A brass test electrode in a 15 kV connector must be earthed and dry in service, yet easy to uncover with an insulated stick. Your cap does both.

Take the rim of the conductive rubber boss as zero and measure inwards, in mm. The boss is 32 across. Its well is 26 across, 26.8 at the rim, and 3.6 deep. The electrode stands in its middle, its end level with the rim: 16.6 across there, widening to a barb 18 across between 0.9 and 1.2 deep, then a 16 stud down to the floor. The boss is at earth potential.

The stick's hook is 5 thick at its point and pulls straight out. The cap may stand up to 8 above the rim. It is pushed on greased and works under water. 200,000 a year.

The cap has to connect barb and boss electrically and seal between them, so it is one piece of semiconductive EPDM, injection moulded.

The plug is 26.6 mm across in the 26 mm well. Inside, it squeezes the barb by 0.2 mm a side, and a lip reaches 0.7 mm behind it. A slot 1.5 mm wide across the lip lets trapped air out as the cap goes on.

The tab is a 30 mm disc, 2.5 mm thick, with a 6 mm hole for the hook. It lies flat and stands only 5 mm above the rim. A 1.3 mm slit separates it from the plug except along one side, so the hook can fold it up and peel the cap from that edge. The slit is open to both mould halves. How easily the hook lifts the flat tab, and the forces on and off, are still to be tested.

The part in FreeCAD (millimetres):

```python
"""Test cap. The boss's rim lies at y = -26, and +Y points into the well. The plug snaps over the electrode's barb, earths it and seals the well. The hook folds the tab up and passes through its hole."""

import FreeCAD as App
import Part
from FreeCAD import Vector

BOSS_Y = -26
CAP_Y, CAP_R, CAP_T, CAP_HOLE = -31, 15, 2.5, 6  # the cap's pull tab, which lies flat, and its hook hole
CAP_ROOT, CAP_ROOF = -6, 1.2  # the tab is joined to the plug below z = CAP_ROOT
CAP_SEAL, CAP_GRIP, CAP_CATCH, CAP_VENT = 0.3, 0.2, 0.7, 1.5  # squeeze in the well and on the barb, lip behind the barb, air slot
WELL_R = 13
WELL_Y = -22.4
STUD_Y = -26
BARB_R = 9
BARB_Y = -24.8

Y_AXIS = Vector(0, 1, 0)

top, end, seal, lip, grip = STUD_Y - CAP_ROOF, WELL_Y - 0.2, WELL_R + CAP_SEAL, BARB_R - CAP_CATCH, BARB_R - CAP_GRIP
tab_top = CAP_Y + CAP_T

# half section of the plug, reaching down to the tab: (along Y, radius)
rows = [(tab_top, 0), (tab_top, seal), (BOSS_Y + 1.4, seal), (BOSS_Y + 2.2, WELL_R - 0.2), (end, WELL_R - 0.4),
        (end, BARB_R + 0.1), (BARB_Y + 0.9, lip), (BARB_Y + 0.5, lip), (BARB_Y + 0.1, grip), (STUD_Y, grip), (STUD_Y, 0)]
points = [Vector(radius, along, 0) for along, radius in rows]
plug = Part.Face(Part.makePolygon(points + points[:1])).revolve(Vector(0, 0, 0), Y_AXIS, 360)

# air slot across the lip
plug = plug.cut(Part.makeBox(CAP_VENT, end - STUD_Y, BARB_R + 0.5, Vector(-CAP_VENT / 2, STUD_Y, 0)))

# root of the tab: the gap above it frees the rest of the tab
plug = plug.cut(Part.makeBox(2 * CAP_R, top - tab_top, 2 * CAP_R, Vector(-CAP_R, tab_top, CAP_ROOT)))

# pull tab with its rounded rims
base = Vector(0, CAP_Y, 0)
tab = Part.makeCylinder(CAP_R, CAP_T, base, Y_AXIS).cut(Part.makeCylinder(CAP_HOLE / 2, CAP_T, base, Y_AXIS))
for y, radius, rounding in ((CAP_Y, CAP_HOLE / 2, 0.5), (CAP_Y, CAP_R, 1.2), (tab_top, CAP_R, 1)):
    rim = [e for e in tab.Edges if isinstance(e.Curve, Part.Circle)
           and abs(e.Curve.Center.y - y) < 1e-4 and abs(e.Curve.Radius - radius) < 1e-4]
    tab = tab.makeFillet(rounding, rim)

result = plug.fuse(tab).removeSplitter()
Part.show(result)
```
